Design the support that keeps a 44 mm power conduit from swinging on a tractor implement. The conduit runs level, along the travel, past a vertical steel tower plate: its axis lies 42 mm outside the plate's outer face and 128 mm above the plate's top edge. The support can be fixed only to that outer face. Both conduit ends are already in their glands when it is put in place, so it can't be threaded through a closed ring, and a cable tie must hold it down. Allow for 150 N in any direction from jolts. The place is open to rain and mud; 40 are needed a year.

The conduit arrives with both ends fixed, so the seat is a fork open at the top. It is one flat piece of 6 mm S235, laser-cut, and welded and painted with the frame.

The fork's round bottom is 46 mm wide, 2 mm over the conduit. Each prong is 19 mm wide and has a 6 × 12 mm slot, so that a tie passes over the conduit and through both.

A post 26 mm wide goes down from the fork, flush with the tower's face, and overlaps the plate by 70 mm for the weld. The plate stands across the conduit, so a pull along the conduit bends it the weak way: 150 N × 128 mm over 26 × 6² / 6 = 156 mm³ gives 123 MPa, about half the yield. The inner corner between fork and post is rounded by 6 mm.

The part in OpenSCAD (millimetres):

```openscad
// Conduit stay.

$fn = 96;

FORK_AT = [1350, 1750];  // the conduit's stay on the tower
FORK_OUT = 42;
FORK_T = 6;
FORK_POST = 26;
FORK_ROOT = 70;
DECK_Z = 1622;
CLIP_HOLE = 46;
SIDES = [-1, 1];
eps = 0.01;

function unit(v) = v / norm(v);
function spot(c) = [c[0], c[1]];

// The arc that rounds a square corner p, between its neighbours a and b.
function arc(a, p, b, r) =
    let (u = unit(a - p), v = unit(b - p), steps = ceil($fn / 4))
    [for (i = [0:steps])
        let (t = 90 * i / steps)
        p + r * (u * (1 - sin(t)) + v * (1 - cos(t)))];

// A polygon with square corners; a third number rounds that corner.
module outline(corners) {
    n = len(corners);
    polygon([
        for (i = [0:n - 1])
            let (c = corners[i])
            each len(c) < 3
                ? [c]
                : arc(spot(corners[(i + n - 1) % n]), spot(c), spot(corners[(i + 1) % n]), c[2])
    ]);
}

module rounded(w, h, r) {
    offset(r = r) square([w - 2 * r, h - 2 * r], center = true);
}

// About the conduit's axis. The conduit is laid into its fork, and held by a tie through the two slots.
module conduit_stay() {
    root = DECK_Z - FORK_AT[1] - FORK_ROOT;
    neck = -CLIP_HOLE / 2 - 14;
    top = CLIP_HOLE / 2 + 8;

    translate([0, 0, -FORK_T / 2])
        linear_extrude(height = FORK_T)
            difference() {
                outline([
                    [FORK_OUT, root],
                    [FORK_OUT, top, 5],
                    [-FORK_OUT, top, 5],
                    [-FORK_OUT, neck, 15],
                    [FORK_OUT - FORK_POST, neck, 6],
                    [FORK_OUT - FORK_POST, root, 10]
                ]);
                hull() {
                    circle(d = CLIP_HOLE);
                    translate([-CLIP_HOLE / 2, 0]) square([CLIP_HOLE, top + eps]);
                }
                for (s = SIDES)
                    translate([s * (FORK_OUT + CLIP_HOLE / 2) / 2, top - 14])
                        rounded(6, 12, 2);
            }
}

conduit_stay();
```
